This servomotor shaft drives a clamping hub on a plain end, 24 k6 x 50 mm with an M8 centre thread. All places count rearward from the flange face, where that end stops. A 25 mm bore bearing sits at 14 to 29 mm, its inner ring 33.6 mm outside, and a 20 mm bore bearing at 132 to 146 mm. Between them the rotor core fills 42 to 102 mm with a 30.1 mm bore and an 8 x 7 x 56 key; a 4 mm disc of 29.87 mm bore is shrunk on at each end. Graded shims, nominally 0.3 mm ahead of the front bearing and 1 mm behind the rear disc, fill the room up to their retaining rings. A resolver rotor, 12.7 mm bore and 27 mm long, starts at 154 mm on a 3 x 3 x 10 key and needs clamping. Loads are 800 N radial at the middle of the end, 250 N axial and 17 N m reversing, at up to 6,000 rpm. The air gap is 0.6 mm. 12,000 a year.

Bending peaks at the front bearing: 800 N x 46.5 mm = 37 N m, or 24 MPa in 25 mm. Plain C45 is ample. It is turned from bar, and the seats are ground between centres so that they share one axis.

The largest diameter, a 34 mm collar, lies between front bearing and core. From there the steps fall toward both ends, so every part slides on from its own side. The collar stops the front disc. Ahead of it a 31 mm step backs the bearing and stays below the inner ring's 33.6 mm.

The core's seat is 29.95 mm, which leaves room for retaining compound. Grooves for rings secure both bearings and the core. The tail ends in an M12 x 1 thread for the resolver's nut. Both keyways lie in line, which fixes the resolver's angle to the magnets. Under the radial load the shaft bows less than 0.01 mm between its bearings.

The part in CadQuery (millimetres):

```python
"""Shaft."""

import math
import cadquery as cq

FRONT_L = 40
STACK_L = 64
HOUSING_L = 36
HOUSING_Z = FRONT_L + STACK_L
SHIELD_Z = HOUSING_Z + HOUSING_L
PITCH = {2.5: 0.45, 3: 0.5, 4: 0.7, 5: 0.8, 8: 1.25}
FRONT_BEARING, REAR_BEARING = (25, 52, 15, 33.6), (20, 47, 14, 28.6)
FRONT_BEARING_Z = 14
REAR_BEARING_AT = -8
REAR_BEARING_Z = SHIELD_Z + REAR_BEARING_AT
SHAFT_RING_30, SHAFT_RING_25, SHAFT_RING_20 = (28.6, 1.6, 1.5, 34.6), (23.9, 1.3, 1.2, 29), (19, 1.3, 1.2, 23.5)  # DIN 471
SHAFT_SHIM = (25.1, 31, 0.3)
FRONT_SHAFT_RING_Z = FRONT_BEARING_Z - SHAFT_SHIM[2] - SHAFT_RING_25[2]
SHEET = 0.5
END_SHEETS = 4
CORE_Z, CORE_L = FRONT_L + END_SHEETS * SHEET, STACK_L - 2 * END_SHEETS * SHEET
CORE_SHIM = (30.1, 42, 1)
DISC_T = 4
CORE_RING_Z = CORE_Z + CORE_L + DISC_T + CORE_SHIM[2]
KEY_W = 8
KEY_L = 56
KEY_SUNK = 4
RESOLVER_L = 27
RESOLVER_AT = 14
RESOLVER_BORE = 12.7
RESOLVER_Z = SHIELD_Z + RESOLVER_AT
TAIL_KEY_W = 3
TAIL_KEY_L = 10
TAIL_KEY_SUNK = 1.8
TAIL_KEY_Z = RESOLVER_Z + 10
END_D, END_L, END_CHAMFER = 24, 50, 1
CENTRE_M, CENTRE_TAP, CENTRE_CONE, TAIL_CENTRE = 8, 19, 12.2, 4
K_FIT, BOND_PLAY, SLIP = 0.01, 0.05, 0.02
COLLAR_D, COLLAR_Z, ABUTMENT_D, SEAT_D, WAIST_D, SPACER_D = 34, 33, 31, 30, 26, 17
SEAT_Z, SEAT_END = CORE_Z - DISC_T, CORE_RING_Z + 4
JOURNAL_END = REAR_BEARING_Z + REAR_BEARING[2] + 4
TAIL_M = 12
RELIEF_D = 10.4
RELIEF_W = 2.5
WASHER_Z = RESOLVER_Z + RESOLVER_L
RELIEF_Z, TAIL_END = WASHER_Z - 1.5, WASHER_Z + 9


def lean(length, angle):
    return length * math.tan(math.radians(angle))


def turned(points):
    """A half section of (radius, z) revolved about Z."""
    return cq.Workplane("XZ").polyline(points).close().revolve(360, (0, 0, 0), (0, 1, 0))


def band(inner_d, outer_d, z0, z1):
    return [(inner_d / 2, z0), (outer_d / 2, z0), (outer_d / 2, z1), (inner_d / 2, z1)]


def drill_depth(size, tap_depth):
    return tap_depth + 3 * PITCH[size]


def tapped(size, depth, face):
    """A blind tapped hole from z = face, up along Z."""
    core, deep = (size - PITCH[size]) / 2, drill_depth(size, depth)
    steps = [(0, 0), (size / 2 + 0.2, 0), (size / 2, 0.2), (size / 2, depth), (core, depth), (core, deep), (0, deep + lean(core, 20))]
    return turned([(r, face + z) for r, z in steps])


def shaft_outline():
    """Lengths of the shaft from its end to its tail: diameter, from, to."""
    front_end = FRONT_BEARING_Z + FRONT_BEARING[2]
    return [(END_D + K_FIT, -END_L, 0), (FRONT_BEARING[0] + K_FIT, 0, front_end), (ABUTMENT_D, front_end, COLLAR_Z), (COLLAR_D, COLLAR_Z, SEAT_Z),
            (SEAT_D - BOND_PLAY, SEAT_Z, SEAT_END), (WAIST_D, SEAT_END, REAR_BEARING_Z), (REAR_BEARING[0] + K_FIT, REAR_BEARING_Z, JOURNAL_END),
            (SPACER_D, JOURNAL_END, RESOLVER_Z), (RESOLVER_BORE - SLIP, RESOLVER_Z, RELIEF_Z), (TAIL_M, RELIEF_Z, TAIL_END)]


def chamfered(lengths):
    """The half section of a stepped shaft, with each outer corner broken."""
    points, sizes = [], [0, *(d for d, _, _ in lengths), 0]
    for k, (d, z0, z1) in enumerate(lengths):
        first, last = (END_CHAMFER if other == 0 else 0.3 for other in (sizes[k], sizes[k + 2]))
        points += [(d / 2 - first, z0), (d / 2, z0 + first)] if d > sizes[k] else [(d / 2, z0)]
        points += [(d / 2, z1 - last), (d / 2 - last, z1)] if d > sizes[k + 2] else [(d / 2, z1)]
    return points


def shaft_grooves():
    """Diameter, from, width: three for retaining rings, and the thread's relief."""
    return [(SHAFT_RING_25[0], FRONT_SHAFT_RING_Z, SHAFT_RING_25[1]), (SHAFT_RING_30[0], CORE_RING_Z + SHAFT_RING_30[2] - SHAFT_RING_30[1], SHAFT_RING_30[1]),
            (SHAFT_RING_20[0], REAR_BEARING_Z + REAR_BEARING[2], SHAFT_RING_20[1]), (RELIEF_D, RELIEF_Z, RELIEF_W)]


KEYWAYS = [(SEAT_D, CORE_Z + CORE_L / 2, KEY_L, KEY_W, KEY_SUNK), (RESOLVER_BORE, TAIL_KEY_Z, TAIL_KEY_L, TAIL_KEY_W, TAIL_KEY_SUNK)]

shaft = turned([(0, -END_L), *chamfered(shaft_outline()), (0, TAIL_END)])
for d, z, width in shaft_grooves():
    shaft = shaft.cut(turned(band(d, COLLAR_D, z, z + width)))
shaft = (
    shaft
    .cut(tapped(CENTRE_M, CENTRE_TAP, -END_L))
    .cut(turned([(0, -END_L), (CENTRE_CONE / 2, -END_L), (0, lean(CENTRE_CONE / 2, 60) - END_L)]))
    .cut(turned([(0, TAIL_END), (TAIL_CENTRE / 2, TAIL_END), (0, TAIL_END - lean(TAIL_CENTRE / 2, 60))]))
)
for seat, z, length, width, depth in KEYWAYS:
    floor = cq.Plane(origin=(seat / 2 - depth, 0, z), xDir=(0, 0, 1), normal=(1, 0, 0))
    shaft = shaft.cut(cq.Workplane(floor).slot2D(length, width).extrude(2 * depth))

result = shaft
```
